A starter battery of 186 x 128 x 178 mm and 8.2 kg rides low on the side of a wheeled generator. Below its lid the case is only 124 wide. It needs a tray. Measure from the middle of the battery's underside; inboard means toward the alternator.

Two 6 mm steel rods hold the battery down, one past each end, 102 from the middle. Each ends in a hook that points outward along the battery's length, reaching 118 from the middle. The hooks' axis is 20 inboard and 12 up. The rods lean 19 degrees outboard and pull with about 400 N each, so they also push the battery inboard.

A stand is welded under the tray on two flats, 34 wide and centred 14 outboard, about 83 to 50 from the middle on one side and 80 to 100 on the other.

The battery goes in from outboard. The alternator's nearest lug is 75 inboard, the frame's outer face 74 outboard, and a frame post 132 along. We need 3,000 a year.

The tray locates the battery and anchors its rods. It is 2 mm DC01, laser-cut with four lips folded up. The corners stay open, so they need no welding.

Inside it is 132 wide, 4 mm more than the battery's case on each side. Lengthwise it is 216, which leaves 15 mm at each end: the 6 mm rods stand in that space.

The end lips are 20 high and carry a 7 mm hole for each hook. The hole's centre is 0.5 mm below the hook's axis, so that the hook bears on its upper edge. Above the hole 5 mm of metal remains: 400 N / (2 x 5 x 2 mm²) is 20 MPa in shear.

The inboard lip is also 20 high, because the leaning rods push the battery against it. The outboard lip is only 8, so the battery has to be lifted little to slide in.

Outside the tray is 136 wide, which leaves 7 mm to the alternator's lug.

The part in build123d (millimetres):

```python
"""Battery tray."""

from math import acos, cos, radians, sin, tan
from build123d import *

BATTERY = (186, 128, 178)
TRAY_L = 220
TRAY_T = 2
ROD_LEAN = 19
ROD_HOOK = (20, 12)
Z = Vector(0, 0, 1)
ADD = Mode.ADD
CUT = Mode.SUBTRACT


def polar(r, angle, about=(0, 0)):
    return about[0] + r * cos(radians(angle)), about[1] + r * sin(radians(angle))


def disc(d, about=(0, 0), bore=0):
    circle = lambda size: Wire.make_circle(size / 2, Plane(origin=about))
    return Face(circle(d), [circle(bore)] if bore else [])


def joined(arcs):
    """The face inside a chain of arcs (start, middle, end) and points, with straight lines between them."""
    edges = []
    for arc, following in zip(arcs, arcs[1:] + arcs[:1]):
        if len(arc) > 1:
            edges.append(Edge.make_three_point_arc(*arc) if len(arc) == 3 else Edge.make_line(*arc))
        if (Vector(arc[-1]) - Vector(following[0])).length > 1e-6:
            edges.append(Edge.make_line(arc[-1], following[0]))
    face = Face(Wire(edges))
    return face if face.normal_at().Z > 0 else -face


def corner_arc(before, corner, after, r):
    a, b = (before - corner).normalized(), (after - corner).normalized()
    half = acos(a.dot(b)) / 2
    return corner + a * (r / tan(half)), corner + (a + b).normalized() * (r / sin(half) - r), corner + b * (r / tan(half))


def corner_cut(before, corner, after, size):
    if size > 0:
        return corner_arc(before, corner, after, size)
    return [corner - (p - corner).normalized() * size for p in (before, after)] if size else [corner]


def corner_cuts(points):
    p = [Vector(q[0], q[1]) for q in points]
    return [corner_cut(p[k - 1], p[k], p[(k + 1) % len(p)], sum(q[2:])) for k, q in enumerate(points)]


def outline(*points):
    """A polygon; a third number rounds that corner, or chamfers it if negative."""
    return joined(corner_cuts(points))


def folded(points, t, r=None):
    """The section of a bent sheet: points run along one face, and the metal lies to their left."""
    r, p = r or t, [Vector(q) for q in points]
    ways = [(b - a).normalized() for a, b in zip(p, p[1:])]
    near, far = [], []
    for k, q in enumerate(p):
        a, b = ways[max(k - 1, 0)], ways[min(k, len(ways) - 1)]
        shifted = q + Z.cross(a + b) * (t / (1 + a.dot(b)))
        radii = (0, 0) if k in (0, len(p) - 1) else (r + t, r) if a.cross(b).Z > 0 else (r, r + t)
        near.append((q.X, q.Y, radii[0]))
        far.append((shifted.X, shifted.Y, radii[1]))
    return outline(*near, *far[::-1])


def pad(plane, faces, start, end, mode=ADD):
    faces = faces if isinstance(faces, list) else [faces]
    add([Solid.extrude(plane.offset(start) * face, plane.z_dir * (end - start)) for face in faces], mode=mode)


def along_x(faces, start, end, mode=ADD):
    """Extrudes a sketch in (y, z)."""
    pad(Plane.YZ, faces, start, end, mode)


def along_y(faces, start, end, mode=ADD):
    """Extrudes a sketch in (x, z)."""
    pad(Plane.XZ, faces, -start, -end, mode)


l, w = TRAY_L / 2, BATTERY[1] / 2 + 4
with BuildPart() as tray:
    along_y(folded([(-l, 20), (-l, -TRAY_T), (l, -TRAY_T), (l, 20)], TRAY_T), 5 - w, w - 5)
    along_x(folded([(-w, 8), (-w, -TRAY_T), (w, -TRAY_T), (w, 20)], TRAY_T), 5 - l, l - 5)
    along_x(disc(7, polar(0.5, ROD_LEAN - 90, ROD_HOOK)), -l, l, CUT)

result = tray.part
```
